Design the rim that joins a hollow rubber tyre to the stub axle of a small indoor robot; 200 are needed a year. Measured outward in mm from the axle collar's outer face, the axle offers a 5 mm square with its corners rounded to 5.95, from 0 to 5, where a 7 mm washer under an M3 screw seats on its end; the tyre, 45 across with a bore of 29.2 and beads 2.5 wide, spans −3.3 to 15.2. The collar is 8 across, a fixed bearing flange 10 across reaches to −1.2, and the boss behind it widens from 11 at −2.2 to 14 at −3.7, while the wheel carries 17 N and, with its motor stalled, 0.18 N m.

The rim has to grip a tyre, carry torque through a small square and clear a fixed bearing inside itself. I print it in PETG on its inner face, so the socket stands upright and the visible face is on top.

The bead seats are 30 mm across, which stretches the tyre by about 3 %. A rib 1 mm high inside each bead keeps it from walking off. The ribs' undersides slope at 45° or steeper, so they print without support.

The hub is 5 mm long, the same as the axle's square. The washer therefore seats on steel and can't crush the plastic. The socket is 5.1 mm square with a lead-in. At 0.18 N m, each of the four flats pushes with about 180 / (4 × 1.6) = 28 N. A 45° conical recess clears the bearing, and a dish 12.5 mm deep sinks the screw well inside the tyre's width.

CAD program (build123d, mm):

```python
"""Rim. About z, which is the distance from the robot's middle; the axle collar's outer face, the brief's 0, is at z = 31.8."""

from build123d import *

TYRE_W = 18.5
TRACK = 75.5
WHEEL_OUT, WHEEL_IN = (TRACK + TYRE_W) / 2, (TRACK - TYRE_W) / 2
BEAD_W = 2.5
RIM_D, RIM_LIP_D, RIM_STEP, DISH_D = 30, 26.4, 0.8, 21.8
DISH_FLOOR_D, DISH_DEPTH, WELL_D, HUB_D = 19, 12.5, 25, 11
BEAD_RIB = 1
COLLAR_D = 8
COLLAR_T = 1
END_PLAY = 0.2
SQUARE = 5
SQUARE_PLAY = 0.1
RIM_SQUARE_L = 5
BUSH_L = 8
TYRE_GAP = 0.4
CLIP_SLOT_DEPTH = 1.6
HALF_W, WALL = 24, 3
INNER = HALF_W - WALL
GAP, LEAD_IN = 0.3, 0.5  # bevel of the rim's edges, and the chamfer at the socket's mouth that guides the axle in
DISH_FLOOR = WHEEL_OUT - DISH_DEPTH
BUSH_IN = INNER + CLIP_SLOT_DEPTH
BUSH_OUT = BUSH_IN + BUSH_L
COLLAR_IN = BUSH_OUT + END_PLAY
HUB_IN = COLLAR_IN + COLLAR_T
AXLE_OUT = HUB_IN + RIM_SQUARE_L


def outline(*points):
    """A face through the points, whichever way round they run."""
    points = [Vector(p) for p in points]
    area = sum(a.cross(b).Z for a, b in zip(points, points[1:] + points[:1]))
    with BuildSketch() as face:
        Polygon(*(points if area > 0 else points[::-1]), align=None)
    return face.sketch


def square_socket(depth):
    """Room for an axle's square end, with its lead-in at z = 0."""
    with BuildPart() as socket:
        with BuildSketch():
            Rectangle(SQUARE + SQUARE_PLAY, SQUARE + SQUARE_PLAY)
        extrude(amount=depth)
        with BuildSketch():
            Rectangle(SQUARE + SQUARE_PLAY + 2 * LEAD_IN, SQUARE + SQUARE_PLAY + 2 * LEAD_IN)
        extrude(amount=LEAD_IN, taper=45)
    return socket.part


r, seat_in, seat_out = RIM_D / 2, WHEEL_IN + BEAD_W, WHEEL_OUT - BEAD_W
rib, well, recess = r + BEAD_RIB, WELL_D / 2, COLLAR_D / 2 + TYRE_GAP
with BuildPart() as rim:
    with BuildSketch(Plane.XZ):
        add(outline(
            (0, HUB_IN), (recess, HUB_IN), (recess + HUB_IN - WHEEL_IN, WHEEL_IN),
            (r - GAP, WHEEL_IN), (r, WHEEL_IN + GAP), (r, seat_in), (rib, seat_in + BEAD_RIB), (rib, seat_in + 1.6), (well, seat_in + 2.6),
            (well, seat_out - 1.6 - rib + well), (rib, seat_out - 1.6), (rib, seat_out - BEAD_RIB), (r, seat_out), (r, WHEEL_OUT - GAP), (r - GAP, WHEEL_OUT),
            (RIM_LIP_D / 2, WHEEL_OUT), (RIM_LIP_D / 2 - GAP, WHEEL_OUT - RIM_STEP), (DISH_D / 2 + 0.5, WHEEL_OUT - RIM_STEP), (DISH_D / 2, WHEEL_OUT - RIM_STEP - 0.5),
            (DISH_FLOOR_D / 2, DISH_FLOOR), (HUB_D / 2 + 1, DISH_FLOOR), (HUB_D / 2, DISH_FLOOR + 1), (HUB_D / 2, AXLE_OUT), (0, AXLE_OUT)))
    revolve(axis=Axis.Z)
    # The hub sits on the axle's square, between its collar and the wheel screw's washer
    with Locations((0, 0, HUB_IN)):
        add(square_socket(RIM_SQUARE_L), mode=Mode.SUBTRACT)

result = rim.part
```
